Between a motor's coil and the steel tooth that it is wound on there must be insulation along each flank; the finished motor is tested at 1,500 V. The flank is flat, 37.45 mm long, and runs from 11.25 to 15.6 mm from the motor's axis, 1.3 mm off the tooth's centreline. At its inner end the tooth's shoe stands out to 2.3 mm from that line. At its outer end the yoke runs out to 4.18 mm, where the next tooth begins.

The coil reaches out to 2.79 mm at the shoe and 3.47 mm at the yoke. Beyond each end of the stack an insulator continues the tooth's section for 1.8 mm. Every tenth of a millimetre here is lost to copper. The coil is wound tightly over the piece, and resin is poured round it later. Two go on each of twelve teeth, so 2.4 million a year.

I use polyester slot film 0.13 mm thick: it takes little room from the copper and withstands far more than 1,500 V. A moulded wall could not be made this thin over this length. The blank is cut on a steel-rule die and creased hot into a channel.

The channel covers the flank and turns outward at both ends. Its shoe leg reaches 2.85 mm from the centreline, just past the coil's 2.79 mm and beyond the steel shoe. Its yoke leg reaches 3.9 mm, which covers the coil's 3.47 mm and stops about 0.25 mm short of the next tooth.

It is 40.45 mm long, so it stands 1.5 mm past the steel at each end and laps the insulators' feet. No bare steel edge faces the wire there, and 0.3 mm of each foot remains for scatter in length. It needs no glue, as the winding holds it.

The model, in CadQuery:

```python
"""Slot liner."""

import cadquery as cq

SHEETS = 107
SHEET_T = 0.35
TOOTH_W = 2.6
SHOE_Y = 11.25
YOKE_Y = 15.6
LINER_T, LINER_SHOE_X, LINER_YOKE_X, LINER_LAP = 0.13, 2.85, 3.9, 1.5
STACK_L = SHEETS * SHEET_T
COIL_X0, COIL_Y0, COIL_Y1 = TOOTH_W / 2 + LINER_T, SHOE_Y + LINER_T, YOKE_Y - LINER_T

liner = (
    cq.Workplane("XY")
    .polyline([
        (TOOTH_W / 2, SHOE_Y), (LINER_SHOE_X, SHOE_Y), (LINER_SHOE_X, COIL_Y0), (COIL_X0, COIL_Y0),
        (COIL_X0, COIL_Y1), (LINER_YOKE_X, COIL_Y1), (LINER_YOKE_X, YOKE_Y), (TOOTH_W / 2, YOKE_Y),
    ])
    .close()
    .extrude(STACK_L / 2 + LINER_LAP, both=True)
)
liner = liner.edges("|Z").filter(lambda e: abs(e.Center().x - COIL_X0) < 1e-4).fillet(LINER_T)
liner = liner.edges("|Z").filter(lambda e: abs(e.Center().x - TOOTH_W / 2) < 1e-4).fillet(2 * LINER_T)

result = liner
```
